Two cranks turn a shaft's rotation into the stride of a walking manikin, and each carries one pin 85 mm from the shaft's axis. The shaft is 25 mm, with a key 8 mm wide that stands towards the pin. The pin's root is 20.04 mm across and 19.5 mm long, and is pressed in up to a collar. If a limb is caught, 750 N acts on the pin 128 mm outside the crank's outer face, and the shaft brings up to 45 N m. An inductive switch counts the turns as the crank passes 2 mm from it. Twenty-four a year.

The switch needs a steel target and the press fit needs a firm seat, so I mill the crank from C45 plate and zinc it.

It is 20 mm thick because the pin's root is 19.5 mm. The overhung pull tips the pin in its bore with 750 N × 138 mm = 103 N m. The peak pressure is 6 × 103,000 / (19.5² × 20) = 81 MPa, which C45 takes easily.

The bore for the pin is reamed to 20 mm in an eye 40 mm across, which leaves 10 mm of wall round the press fit. The hub is 56 mm across, which leaves 15.5 mm of wall round the shaft, and straight flanks join the two. The keyway points into the arm, so 59 mm stays between it and the pin's bore. The keyway is broached in line with the pin, so the shaft's key sets the crank's angle. An M6 set screw from the opposite side stops it sliding along the shaft.

The model, in FreeCAD:

```python
"""Crank."""

import math

import FreeCAD as App
import Part
from FreeCAD import Vector

X = Vector(1, 0, 0)
LEAD_IN = 0.5
THROW = 85
CRANK_T = 20
CRANK_HUB = 56
CRANK_EYE = 40
SHAFT_D = 25
KEY_W = 8
KEY_WAY = 3.3


def turn(degrees):
    return Vector(math.cos(math.radians(degrees)), math.sin(math.radians(degrees)), 0)


def conjugate(point):
    return Vector(point.x, -point.y, 0)


def lead_in(piece, *diameters):
    """Chamfers the mouths of the bores of these diameters."""
    mouths = [e for e in piece.Edges
              if isinstance(e.Curve, Part.Circle) and len(e.Vertexes) == 1 and round(2 * e.Curve.Radius, 2) in diameters]
    return piece.makeChamfer(LEAD_IN, mouths)


PIN_ROOT = 20
CRANK_BORES = [Part.makeCylinder(SHAFT_D / 2, CRANK_T),
               Part.makeCylinder(PIN_ROOT / 2, CRANK_T, Vector(THROW, 0, 0)),
               Part.makeCylinder(6 / 2, (CRANK_HUB - SHAFT_D) / 2 + 1, Vector(-CRANK_HUB / 2, 0, CRANK_T / 2), X)]

flank = turn(math.degrees(math.acos((CRANK_HUB - CRANK_EYE) / 2 / THROW)))
hub = flank * (CRANK_HUB / 2)
eye = Vector(THROW, 0, 0) + flank * (CRANK_EYE / 2)
outline = Part.Wire([
    Part.Arc(hub, Vector(-CRANK_HUB / 2, 0, 0), conjugate(hub)).toShape(),
    Part.LineSegment(conjugate(hub), conjugate(eye)).toShape(),
    Part.Arc(conjugate(eye), Vector(THROW + CRANK_EYE / 2, 0, 0), eye).toShape(),
    Part.LineSegment(eye, hub).toShape(),
])
piece = Part.Face(outline).extrude(Vector(0, 0, CRANK_T))
for bore in CRANK_BORES:
    piece = piece.cut(bore)
piece = lead_in(piece, SHAFT_D, PIN_ROOT)
piece = piece.cut(Part.makeBox(SHAFT_D / 2 + KEY_WAY, KEY_W, CRANK_T, Vector(0, -KEY_W / 2, 0)))

result = piece
Part.show(result)
```
